A strip feeder's lift shaft also has to move a neighbouring unit through a tie rod. This lever takes the motion off the shaft, and it is also what stops the shaft when the drive overruns.

- Shaft: 15.92 mm, with a 5 x 5 x 12 parallel key standing 2 mm proud on the side towards the rod.
- Tie rod: 12 mm, parallel to the shaft and 81 mm from its axis. It must be held endways and be removable.
- Motion: from 9° above horizontal, 21.4° downwards. There the lever's underside lands on a bolt head 13 mm across flats, 45 mm from the shaft's axis horizontally. The bolt's height can be set.
- Loads: 100 N at the rod in work; 82 N m through the shaft when the lever hits the stop.
- Room along the shaft: 14 mm each way from the key's middle.
- The lever must have no play on the shaft.
- 20 a year.

The stop sets the strength, and freedom from play sets the hub. I mill the lever from C45 as a plain bar, 122 x 32 x 12 mm; at 20 a year a shaped outline would only add cutting time.

The 12 mm thickness matches the key's length. Across the 16 mm bore, the section resists 12 x (32³ - 16³) / 12 / 16 = 1,790 mm³, so 82 N m gives 46 MPa.

The tail runs 25 mm behind the shaft and has a 1.6 mm slit, closed by an M6 screw 16 mm from the axis. The clamp removes the play, 0.08 mm between the 16 mm bore and the shaft, and the keyway fixes the angle. At 82 N m the key alone would see about 650 MPa on its flank, so the clamp must share that load; to be tested.

The rod's hole is reamed to 12 mm, and an M5 set screw from the edge holds the rod. All holes are made while the bar is solid; slitting and broaching come last.

The part in CadQuery (millimetres):

```python
"""Link lever. The shaft's axis is z, x points to the tie rod, and y is up when the lever lies level."""

import cadquery as cq

CLEARANCE = {3: 3.4, 4: 4.5, 5: 5.5, 6: 6.6, 8: 9, 10: 11, 16: 18}
LEAD_IN = 0.5
PIVOT_D = 16
LEVER_TAIL = 25
LEVER_T = 12
CLAMP_AT, SLIT = 16, 1.6
LINK_L = 81
LINK_TIP = 16
LINK_W = 32
LINK_EYE = 12
KEY = 5
KEYWAY = 2.3

# reamed bores for the shaft and the link, with a lead-in at both ends
lever = (
    cq.Workplane("XY", origin=(-LEVER_TAIL, 0, 0))
    .box(LEVER_TAIL + LINK_L + LINK_TIP, LINK_W, LEVER_T, centered=(False, True, False))
    .cut(cq.Workplane("XY").circle(PIVOT_D / 2).extrude(LEVER_T))
    .cut(cq.Workplane("XY").center(LINK_L, 0).circle(LINK_EYE / 2).extrude(LEVER_T))
    .edges("%CIRCLE")
    .chamfer(LEAD_IN)
)

# The screw across the lever's slit; its head lies on the +y side.
jaw = (LINK_W - SLIT) / 2
clamp_clearance = (
    cq.Workplane("XZ", origin=(-CLAMP_AT, LINK_W / 2, LEVER_T / 2))
    .circle(CLEARANCE[6] / 2)
    .extrude(jaw)
)
clamp_thread = (
    cq.Workplane("XZ", origin=(-CLAMP_AT, -SLIT / 2, LEVER_T / 2))
    .circle(6 / 2)
    .extrude(jaw)
)

# holds the tie rod of the feed unit
tie_rod_thread = (
    cq.Workplane("XZ", origin=(LINK_L, LINK_W / 2, LEVER_T / 2))
    .circle(5 / 2)
    .extrude(LINK_W / 2)
)

slit = cq.Workplane("XY", origin=(-LEVER_TAIL, 0, 0)).box(
    LEVER_TAIL, SLIT, LEVER_T, centered=(False, True, False)
)
keyway = cq.Workplane("XY").box(
    PIVOT_D / 2 + KEYWAY, KEY, LEVER_T, centered=(False, True, False)
)

result = (
    lever.cut(clamp_clearance)
    .cut(clamp_thread)
    .cut(tie_rod_thread)
    .cut(slit)
    .cut(keyway)
)
```
